Each front castor of a towed cart hangs ahead of the frame on one of these. Positions are from the castor's pivot, x ahead, with z 0 at the top of its mounting plate.
- Castor plate 100 long and 84 wide, with four M8 holes at x ±38, y ±30.
- The wheel touches the ground 44 mm from the pivot, in any direction.
- Lower frame tube: 25 mm square steel, front face at x −137, from z −127.5 to −102.5.
- Upper frame tube: 25 mm square steel, top at z 0, from x −109.5 to −84.5. Both tubes end 30 mm inboard of the pivot.
- A 4 mm steel gusset is welded into the bracket's corner, 43 mm outboard of the pivot, from x −132 to −60 and from z −70 to 0.
- 120 N standing, 350 N over a kerb.
- Outdoors, and hands will touch it. 40 a year.

The castor needs a flat seat ahead of two tubes at different heights. One strip of 5 mm S235, bent once, reaches both. The top leg lies on the upper tube, and the other runs down the front of the lower one to its bottom edge. Both joints can be welded.

The worst case is a kerb with the wheel swung forward. 350 N then acts 44 + 84.5 = 128.5 mm ahead of the upper tube and makes 45 N m. The tubes meet only the inner 20 mm of the strip, so the load twists it as well as bending it. That is the weak spot, and is to be load-tested with the gusset welded in, which stiffens the bend but reaches neither tube.

The strip is 100 mm wide, so the castor plate's 84 mm is backed fully, and it ends 52 mm ahead of the pivot, just past the plate. The holes are 9 mm. The bend has a 6 mm inside radius. Tumbling takes off the laser's sharp edges.

The part in build123d (millimetres):

```python
"""Castor bracket."""

from functools import cache
from build123d import *

UP = (0, 0, 1)
AHEAD = (1, 0, 0)
UNDER = (Align.CENTER, Align.CENTER, Align.MAX)
ADD, CUT = Mode.ADD, Mode.SUBTRACT
CLEAR = {2: 2.4, 2.5: 2.9, 3: 3.4, 4: 4.5, 5: 5.5, 6: 6.6, 8: 9, 10: 11, 12: 13.5}  # ISO 273 medium holes


def at(x=0, y=0, z=0, way=UP):
    """A place whose z axis points along way: out of the work, as a screw's head does."""
    return Location(Plane((x, y, z), x_dir=UP if abs(way[0]) == 1 else AHEAD, z_dir=way))


def raised(places, by):
    return [place * Pos(0, 0, by) for place in places]


CART_WHEEL_R = 80
FRONT_X = -397.5
BAR = 25
CASTOR_X = -248
CASTOR_TOP = 195
CASTOR_BRACKET_T = 5
CASTOR_BOLTS = [at(x, y, 0) for x in (-38, 38) for y in (-30, 30)]


def outline(*corners):
    """A face through (x, y) corners; a third number rounds that corner."""
    points = [c[:2] for c in corners]
    if sum(a[0] * b[1] - a[1] * b[0] for a, b in zip(points, points[1:] + points[:1])) < 0:
        points.reverse()
    face = Face(Wire.make_polygon([(*p, 0) for p in points]))
    for x, y, r in (c for c in corners if len(c) == 3):
        face = face.fillet_2d(r, [face.vertices().sort_by_distance((x, y, 0))[0]])
    return face


def prism(corners, z0, z1, mode=ADD, plane=Plane.XY):
    """Extrudes an outline from z0 to z1 along the plane's normal."""
    extrude(plane.offset(z0) * outline(*corners), z1 - z0, dir=plane.z_dir, mode=mode)


def drill(places, d, depth):
    with Locations(*places):
        Cylinder(d / 2, depth, align=UNDER, mode=CUT)


def sheet_section(corners, t, r):
    """The section of a sheet t thick, lying to the left of a line of corners, bent with inside radius r."""
    ways = [(Vector(b) - Vector(a)).normalized() for a, b in zip(corners, corners[1:])]
    normals = [Vector(-w.Y, w.X) for w in ways]
    near, far = [corners[0]], [tuple(Vector(corners[0]) + normals[0] * t)[:2]]
    for corner, a, b in zip(corners[1:], normals, normals[1:]):
        turns_left = a.cross(b).Z > 0
        near.append((*corner, r + t if turns_left else r))
        far.append((*tuple(Vector(corner) + (a + b) * (t / (1 + a.dot(b))))[:2], r if turns_left else r + t))
    return near + [corners[-1], tuple(Vector(corners[-1]) + normals[-1] * t)[:2]] + far[::-1]


CASTOR_BRACKET_LINE = [(FRONT_X + BAR / 2 - CASTOR_X, CART_WHEEL_R - BAR / 2 - CASTOR_TOP), (FRONT_X + BAR / 2 - CASTOR_X, CASTOR_BRACKET_T), (52, CASTOR_BRACKET_T)][::-1]


@cache
def make_castor_bracket():  # about the castor's pivot
    with BuildPart() as bracket:
        prism(sheet_section(CASTOR_BRACKET_LINE, CASTOR_BRACKET_T, CASTOR_BRACKET_T + 1), -50, 50, plane=Plane.XZ)
        drill(raised(CASTOR_BOLTS, CASTOR_BRACKET_T), CLEAR[8], CASTOR_BRACKET_T)
    return bracket.part


result = make_castor_bracket()
```
